This part closes the front of a small gearbox and carries the output shaft's only bearing. Positions are along the axis from the motor's face. The housing offers an 11.56 mm seat from 7.5 to 8.05 mm, and its rim is then closed in to 11 mm diameter as far as 8.6 mm. Inside, a carrier 7.8 mm across turns between 7.5 and 8.5 mm, with a 4.6 mm hub to 8.8 mm. The bearing is a bronze bush, 3 × 5 × 5 mm, from 8.9 to 13.9 mm, on a 2.98 mm shaft. The wheel's hub faces the nose with a 4.6 mm ring at 14.8 mm, which may move in 0.4 mm and must then be stopped. The wheel loads the shaft with up to 25 N at 20.3 mm. Grease must stay inside; 20,000 pieces a year.

Bush and carrier have to run true to the ring gear, and it is the collar in the housing's seat that centres them. So the mould half that holds the core for the bush's seat also forms the collar, and the mould parts at the collar's front edge. Acetal holds these sizes in humid air.

A collar 11.6 mm across and 0.55 mm high is 0.04 mm tight in the housing, and gives the rolled rim a shoulder to hold. The pocket is 8.3 mm across and 1.2 mm deep, leaving 0.25 mm round the carrier and 0.2 mm above it.

The bush presses into a 4.94 mm seat against a 0.5 mm lip at the outer end. The lip's 3.6 mm hole clears the shaft, and its face at 14.4 mm is the stop for the wheel's ring. The boss is 7 mm across at its root, where 25 × 10.3 = 257 N mm over 25 mm³ gives 10 MPa. A cone and a 1 mm radius lead the load from boss to collar.

The part in CadQuery (millimetres):

```python
"""Gearbox nose. Built in its place, with z along the axis from the motor's face; the bush is pressed in up to the lip at its end."""

from math import radians, tan
import cadquery as cq

WHEEL_DRAFT = 1.5
FACE_W, END_PLAY = 1.5, 0.1
FIRST_CARRIER_T = 0.8
OUTPUT_CARRIER_T = 1
WASHER_T = 0.3
HOUSING_L = 8.6
FLANGE_T = 3
NOSE_D, NOSE_RISE, NOSE_BOSS_D, NOSE_BLEND_R, NOSE_END_Z = 11, 1.4, 7, 1, 14.4
NOSE_COLLAR_D = 11.6
NOSE_COLLAR_L = 0.55
NOSE_POCKET_D = 8.3
NOSE_LIP_D = 3.6
NOSE_LEAD = 0.15
BUSH_D = 5
BUSH_L = 5
BUSH_Z = 8.9
BUSH_GRIP = 0.06
RING_Z = FLANGE_T + WASHER_T
FIRST_STAGE_Z = RING_Z + END_PLAY
FIRST_CARRIER_Z = FIRST_STAGE_Z + FACE_W + END_PLAY
SECOND_STAGE_Z = FIRST_CARRIER_Z + FIRST_CARRIER_T + END_PLAY
OUTPUT_CARRIER_Z = SECOND_STAGE_Z + FACE_W + END_PLAY
NOSE_COLLAR_Z = OUTPUT_CARRIER_Z + NOSE_COLLAR_L


def slope(angle):
    return tan(radians(angle))


def circles(body, d):
    """The round edges of diameter d."""
    return body.edges("%CIRCLE").filter(lambda edge: abs(edge.radius() - d / 2) < 1e-6)


def section(*points):
    """A half section (radius, z) to revolve about z."""
    return cq.Workplane("XZ").polyline(points).close()


rear, collar, boss_z = OUTPUT_CARRIER_Z, NOSE_COLLAR_D / 2, HOUSING_L + NOSE_RISE
pocket_z, seat, boss = rear + OUTPUT_CARRIER_T + 2 * END_PLAY, (BUSH_D - BUSH_GRIP) / 2, NOSE_BOSS_D / 2
nose = section(
    (NOSE_POCKET_D / 2, rear), (collar - NOSE_LEAD, rear), (collar, rear + NOSE_LEAD), (collar, NOSE_COLLAR_Z),
    (NOSE_D / 2, NOSE_COLLAR_Z + NOSE_LEAD), (NOSE_D / 2, HOUSING_L), (boss, boss_z),
    (boss - (NOSE_END_Z - boss_z) * slope(WHEEL_DRAFT), NOSE_END_Z), (NOSE_LIP_D / 2, NOSE_END_Z),
    (NOSE_LIP_D / 2, BUSH_Z + BUSH_L), (seat, BUSH_Z + BUSH_L), (seat, pocket_z + 2 * NOSE_LEAD),
    (seat + NOSE_LEAD, pocket_z), (NOSE_POCKET_D / 2, pocket_z),
).revolve(360, (0, 0, 0), (0, 1, 0))
nose = circles(nose, NOSE_BOSS_D).fillet(NOSE_BLEND_R)
nose = circles(nose, NOSE_POCKET_D).edges(">Z").fillet(2 * NOSE_LEAD)

result = nose
```
